- Carries a plastic track sprocket on the output shaft of a rover's final drive. Forty a year.
- Datum: the shaft's shoulder, outward positive, in mm.
- Shaft: 30.02 diameter from 0 to 76, key 8 x 7 x 70 from 3 to 73, M12 thread in its end for a bolt and a 44 mm cap.
- Sprocket: 34 wide, from 15 to 49, centred on a 55 mm spigot. Six M8 x 50 screws on a 78 mm circle hold it through a 3 mm ring; they turn the sprocket through steel sleeves.
- Inboard: a fixed bearing housing, 90 mm outside, ends at -3. Its shaft seal faces outward into mud and water.
- Torque: 144 N m rated, 360 N m peak. Belt pull at peak: 3.1 kN at 32.
- Free room: 140 mm diameter.

Peak torque decides the length. On a 15 mm radius the key carries 360 / 0.015 = 24 kN. Over its 62 mm of straight flank, 3 mm high, that is 129 MPa, which C45 bears. The hub therefore runs 77 mm out from the shoulder, well beyond the sprocket, and covers the whole key. Its 30.00 mm bore is shrunk onto the 30.02 mm seat, so the key does not rock when the drive reverses.

It is turned from bar, then broached, drilled, tapped and zinc plated. A 100 mm flange, 15 mm thick, backs the sprocket. The M8 screws reach 13 mm into it, and at peak each passes on 360 / 0.039 / 6 = 1.5 kN.

The flange continues inboard as a 12 mm lip with a 93 mm bore. It overlaps the fixed housing by 9 mm with a 1.5 mm gap, and so keeps thrown mud off the seal without another piece.

The model, in build123d:

```python
"""Sprocket hub. z runs outward from the rover's middle, and the shaft's shoulder is at z = 276. It is shrunk onto the shaft, and keyed. Its lip reaches back over the bearing housing and keeps mud off the seal."""

import math
from build123d import *

TRACK_X = 308
SPROCKET_T = 34
BARREL_D = 90
SHAFT_D = 30
KEY = (8, 7, 4)
HUB_X, HUB_D, HUB_BOSS_D, HUB_END_X, HUB_PCD, HUB_LIP = 276, 100, 55, 353, 78, 12
SPROCKET_X = TRACK_X - SPROCKET_T / 2


def polar(length, degrees):
    return length * math.cos(math.radians(degrees)), length * math.sin(math.radians(degrees))


def bolt_circle(diameter, count, start=0):
    return [polar(diameter / 2, start + 360 * k / count) for k in range(count)]


def outline(plane, points, radius=0):
    with BuildSketch(plane) as shape:
        Polygon(*points, align=None)
        if radius:
            fillet(shape.vertices(), radius)
    return shape.sketch


def half_section(*points):
    """(radius, z) corners of a turned piece."""
    return outline(Plane.XZ, points)


def holes(plane, points, diameter, depth):
    with Locations(plane), Locations(*points):
        Hole(diameter / 2, depth)


KEYWAY_TOP = SHAFT_D / 2 + 3.3

bore, rim, boss, lip = SHAFT_D / 2, HUB_D / 2, HUB_BOSS_D / 2, BARREL_D / 2 + 1.5
with BuildPart() as part:
    revolve(half_section((bore, HUB_X + 1), (bore + 1, HUB_X), (lip, HUB_X), (lip, HUB_X - HUB_LIP), (rim - 1, HUB_X - HUB_LIP), (rim, HUB_X - HUB_LIP + 1),
                         (rim, SPROCKET_X), (boss, SPROCKET_X), (boss, HUB_END_X - 1), (boss - 1, HUB_END_X), (bore, HUB_END_X)), Axis.Z)
    with Locations((0, 0, HUB_X)):
        Box(KEYWAY_TOP, KEY[0], HUB_END_X - HUB_X, align=(Align.MIN, Align.CENTER, Align.MIN), mode=Mode.SUBTRACT)
    holes(Plane.XY.offset(SPROCKET_X), bolt_circle(HUB_PCD, 6, 30), 8, SPROCKET_X - HUB_X)

result = part.part
```
